A breaker's drive stands in a room in front of its gas tank; this is the room's right wall, which also bears up to half of an instrument box of about 20 kg. In mm in from the panel's side, back from its front and up from the room's lower edge, the wall meets the tank's front 210 back, with M8 studs 18 in at 120 and 770 up, and the box's underside 890 up, with 4.8 mm tapping screws 18 in at 40 and 170 back. The front cover is screwed to posts with 8.5 mm ends, 13 in at 34 and 856 up, and the next panel may be joined by M8 bolts 65 back at 243, 544 and 812 up. Half of these walls end the row instead, and there the enclosure must keep out a 1 mm wire (IP4X); the room is damp, and 600 are needed a year.

Tank, cover and instrument box meet this wall on three different planes, so it is a folded channel with a flange for each. Laser-cut 2 mm DC01 is ample: half the box weighs 10 × 9.81 = 98 N, and the web beside a bolt slot has (202 − 15) × 2 mm, which gives 0.3 MPa.

All flanges are 30 mm wide. The rear one has 9 mm holes for the tank's M8 studs, the top one 3.8 mm holes in which the box's tapping screws cut their thread. In the front one, 8.7 mm holes locate the cover's posts for welding. The upright flanges stop 4.5 mm below the top, so that the top flange can be folded without striking them.

The holes for joining panels are slots of 15 × 10 mm, which lets M8 bolts shift 3.5 mm fore and aft. On a wall that ends the row, open slots and the 4.5 mm gaps that the folds leave at the two upper corners would let in far more than IP4X's 1 mm wire. There, each slot is closed with an M8 bolt, a nut and a washer of 24 mm outside diameter: it reaches 12 mm from the bolt's axis, and the slot's far end is at most 7.5 + 3.5 = 11 mm away. Both corner gaps are filled with polyurethane sealant once the box is on. Only a left wall carries wire bridges, so this one has no holes for their rivets: at 4.1 mm, they would let the wire in too. Powder coating follows the welding of the posts.

The part in CadQuery (millimetres):

```python
"""Feeder right cheek."""

import cadquery as cq

BODY_H = 1650
SHEET = 2  # enclosure
POST = 30
TANK_Y = 210
FLOOR = 505  # underside of the tank
STEP = FLOOR + 255

JOINT_Y = 65
JOINT_Z = (1003, 1304, 1572)
FLANGE_HOLE = 18  # screws and studs in the top and rear flanges, from the panel's side
CHEEK_STUDS = 120
BOX_SCREWS_Y = (40, 170)
EDGE_SCREW, COVER_SCREW = 13, 34  # from the panel's edge; from the cover's top and bottom

CORNER = 2 * SHEET + 0.5
LEG = 10

# Side of the drive room: its outer face on x = 0, its front on y = 0, the room's lower edge on z = 0
high = BODY_H - STEP

# Web with a flange at the front and the back
channel = (
    cq.Workplane("XY", origin=(-POST, 0, 0))
    .box(POST, TANK_Y, high - CORNER, centered=False)
    .edges("|Z and >X")
    .fillet(2 * SHEET)
)
channel_inside = (
    cq.Workplane("XY", origin=(-POST, SHEET, 0))
    .box(POST - SHEET, TANK_Y - 2 * SHEET, high - CORNER, centered=False)
    .edges("|Z and >X")
    .fillet(SHEET)
)

# Top flange
top = (
    cq.Workplane("XY", origin=(-POST, CORNER, high - LEG))
    .box(POST, TANK_Y - 2 * CORNER, LEG, centered=False)
    .edges("|Y and >X and >Z")
    .fillet(2 * SHEET)
)
top_inside = (
    cq.Workplane("XY", origin=(-POST, CORNER, high - LEG))
    .box(POST - SHEET, TANK_Y - 2 * CORNER, LEG - SHEET, centered=False)
    .edges("|Y and >X and >Z")
    .fillet(SHEET)
)

cheek = channel.cut(channel_inside).union(top.cut(top_inside))

# Slots in the web; at the row's end, a bolt, a nut and a 24 mm washer close each
joint_slots = (
    cq.Workplane("YZ")
    .pushPoints([(JOINT_Y, z - STEP) for z in JOINT_Z])
    .slot2D(15, 10)
    .extrude(-SHEET)
)

# Holes in the flanges
cover_screws = (
    cq.Workplane("XZ")
    .pushPoints([(-EDGE_SCREW, COVER_SCREW), (-EDGE_SCREW, high - COVER_SCREW)])
    .circle(8.7 / 2)
    .extrude(-SHEET)
)
cheek_studs = (
    cq.Workplane("XZ", origin=(0, TANK_Y, 0))
    .pushPoints([(-FLANGE_HOLE, CHEEK_STUDS), (-FLANGE_HOLE, high - CHEEK_STUDS)])
    .circle(9 / 2)
    .extrude(SHEET)
)
box_screws = (
    cq.Workplane("XY", origin=(0, 0, high))
    .pushPoints([(-FLANGE_HOLE, y) for y in BOX_SCREWS_Y])
    .circle(3.8 / 2)
    .extrude(-SHEET)
)

result = (
    cheek.cut(joint_slots)
    .cut(cover_screws)
    .cut(cheek_studs)
    .cut(box_screws)
)
```
